This passive insert carries heat from a dry block heater into a skirted 96-well PCR plate or loose 0.2 ml tubes, at up to 120 °C (cut-out 150 °C); 500 are needed a year. It fills a place 152 × 95 mm and 51 mm high in a bay 40 mm deep, and is lifted out by its ends. From the centre of the bay floor, x lengthwise, the plate centres on x = −7.5 mm and an upright 3.0 to 3.2 mm probe, immersed 25 mm or more, on x = 63.5 mm. The plate measures up to 128.01 × 85.73 mm, 16.06 mm high, at least 111 × 75 mm inside its skirt, with 12 × 8 wells at 9 mm pitch; wells and tubes have 17° cones, 11 mm long below a 6 mm shoulder, and fingers press the plate home with 10 N and pull it out.

Heat must spread evenly and reach every cone, so I mill one solid piece from 6061-T6 bar and anodise it. The flat, unbroken underside gives the widest contact, and 34 mm of metal stays below the wells.

Each well copies the 17° cone from a 6.4 mm mouth. A 3 mm drilled relief lets the tip hang free, so the cone seats first. The wells stand in a 110.5 × 74.5 mm island that enters the skirt, with a channel round it 17 mm below the rim. The 128.6 × 86.4 mm nest only guides the plate, and round corner reliefs clear its corners.

Two 25 mm notches reach the channel floor for finger and thumb. Grooves in the end faces, 3 mm below the top, stay above the bay and give fingertips a lip. The probe hole tapers from 4.2 to 3.4 mm, with no ledge to catch the probe, and runs 30 mm deep.

The part in build123d (millimetres):

```python
"""Block."""

from math import radians, tan
from build123d import *

LENGTH, WIDTH, HEIGHT = 152, 95, 51
EDGE = 0.5  # chamfer on edges and mouths
NEST_X = -7.5
NEST_L, NEST_W, NEST_DEPTH = 128.6, 86.4, 17
RELIEF_D, RELIEF_INSET, RELIEF_BLEND = 6, 1.5, 1
NOTCH_W = 25
SILL_L, SILL_R = 22, 1.5  # the chamfer on a notch's floor runs out short of its walls
ISLAND_L, ISLAND_W, ISLAND_R, ISLAND_DROP = 110.5, 74.5, 3, 1.5
COLUMNS, ROWS, PITCH = 12, 8, 9
WELL_D = 6.4
WELL_DEPTH = 15.5
CONE_ANGLE = 17  # the tube's included cone
CONE_START = 1  # below the face; lower, a plate's deck would land before its cones
TIP_D = 3  # drilled relief in which the tube's tip hangs free
DRILL_POINT = 140
PROBE_X, PROBE_MOUTH_D = 63.5, 4.2
PROBE_D, PROBE_DEPTH = 3.4, 30  # close bore, into which a cone like the wells' leads the sensor
GROOVE_DROP, GROOVE_W, GROOVE_DEPTH = 3, 3, 1
LIP_BREAK = 0.2  # on the upper lips, under which the fingers bear
FLOOR_Z = HEIGHT - NEST_DEPTH
ISLAND_Z = HEIGHT - ISLAND_DROP
LIP_Z = HEIGHT - GROOVE_DROP
GROOVE_Z = LIP_Z - GROOVE_W
RELIEF_X, RELIEF_Y = NEST_L / 2 - RELIEF_INSET, NEST_W / 2 - RELIEF_INSET
SILL_Y = WIDTH / 2 - EDGE + SILL_R
CONE_SLOPE = tan(radians(CONE_ANGLE / 2))


def cone_depth(mouth, diameter):
    """How far below the face a hole's cone has narrowed from its mouth to this diameter."""
    return CONE_START + (mouth - diameter) / 2 / CONE_SLOPE


def point_length(diameter):
    """Length of a drill's point."""
    return diameter / 2 / tan(radians(DRILL_POINT / 2))


def outline(length):
    """The body's plan, with its corners broken."""
    with BuildSketch() as plan:
        Rectangle(length, WIDTH)
        chamfer(plan.vertices(), EDGE)
    return plan.sketch


def coned_hole(mouth, bore, depth):
    """A chamfered mouth, a cone, and a drilled bore to this depth with the drill's point below it."""
    with BuildPart() as hole:
        with BuildSketch(Plane.XZ):
            Polygon((0, 0), (0, -depth - point_length(bore)), (bore / 2, -depth), (bore / 2, -cone_depth(mouth, bore)),
                    (mouth / 2, -CONE_START), (mouth / 2, -EDGE), (mouth / 2 + EDGE, 0), align=None)
        revolve(axis=Axis.Z)
    return hole.part


plan, waist = outline(LENGTH), outline(LENGTH - 2 * GROOVE_DEPTH)
well = coned_hole(WELL_D, TIP_D, WELL_DEPTH - point_length(TIP_D))
probe = coned_hole(PROBE_MOUTH_D, PROBE_D, PROBE_DEPTH)
with BuildPart() as block:
    # Solid base that spreads the heat
    extrude(plan, FLOOR_Z)

    # Rim round the nest, with blended corner reliefs and two finger notches
    with BuildSketch(Plane.XY.offset(FLOOR_Z)) as rim:
        add(plan)
        with Locations((NEST_X, 0)):
            Rectangle(NEST_L, NEST_W, mode=Mode.SUBTRACT)
            Rectangle(NOTCH_W, WIDTH, mode=Mode.SUBTRACT)
            with GridLocations(2 * RELIEF_X, 2 * RELIEF_Y, 2, 2):
                Circle(RELIEF_D / 2, mode=Mode.SUBTRACT)
        arcs, lines = (rim.edges().filter_by(kind).vertices() for kind in (GeomType.CIRCLE, GeomType.LINE))
        fillet([v for v in arcs if v in lines], RELIEF_BLEND)
        chamfer(rim.vertices().filter_by(lambda v: abs(v.X - NEST_X) < NOTCH_W), EDGE)
    extrude(amount=NEST_DEPTH)

    # Island
    with BuildSketch(Plane.XY.offset(FLOOR_Z)):
        with Locations((NEST_X, 0)):
            RectangleRounded(ISLAND_L, ISLAND_W, ISLAND_R)
    extrude(amount=ISLAND_Z - FLOOR_Z)

    # Edges of the underside, the island, the rim and the notches' floors
    for z in (0, ISLAND_Z, HEIGHT):
        chamfer(block.edges().filter_by_position(Axis.Z, z, z), EDGE)
    with BuildSketch(Plane.XY.offset(FLOOR_Z)):
        with Locations((NEST_X, -SILL_Y), (NEST_X, SILL_Y)):
            SlotCenterToCenter(SILL_L, 2 * SILL_R)
    extrude(amount=-EDGE, taper=45, mode=Mode.SUBTRACT)

    # Lifting grooves
    with BuildSketch(Plane.XY.offset(GROOVE_Z)):
        add(plan)
        add(waist, mode=Mode.SUBTRACT)
    extrude(amount=GROOVE_W, mode=Mode.SUBTRACT)
    lips = block.edges().filter_by(Axis.Y).filter_by_position(Axis.Z, LIP_Z, LIP_Z).group_by(Axis.X)
    chamfer(lips[0] + lips[-1], LIP_BREAK)

    # Wells and probe hole
    with Locations((NEST_X, 0, ISLAND_Z)):
        with GridLocations(PITCH, PITCH, COLUMNS, ROWS):
            add(well, mode=Mode.SUBTRACT)
    with Locations((PROBE_X, 0, HEIGHT)):
        add(probe, mode=Mode.SUBTRACT)

result = block.part
```
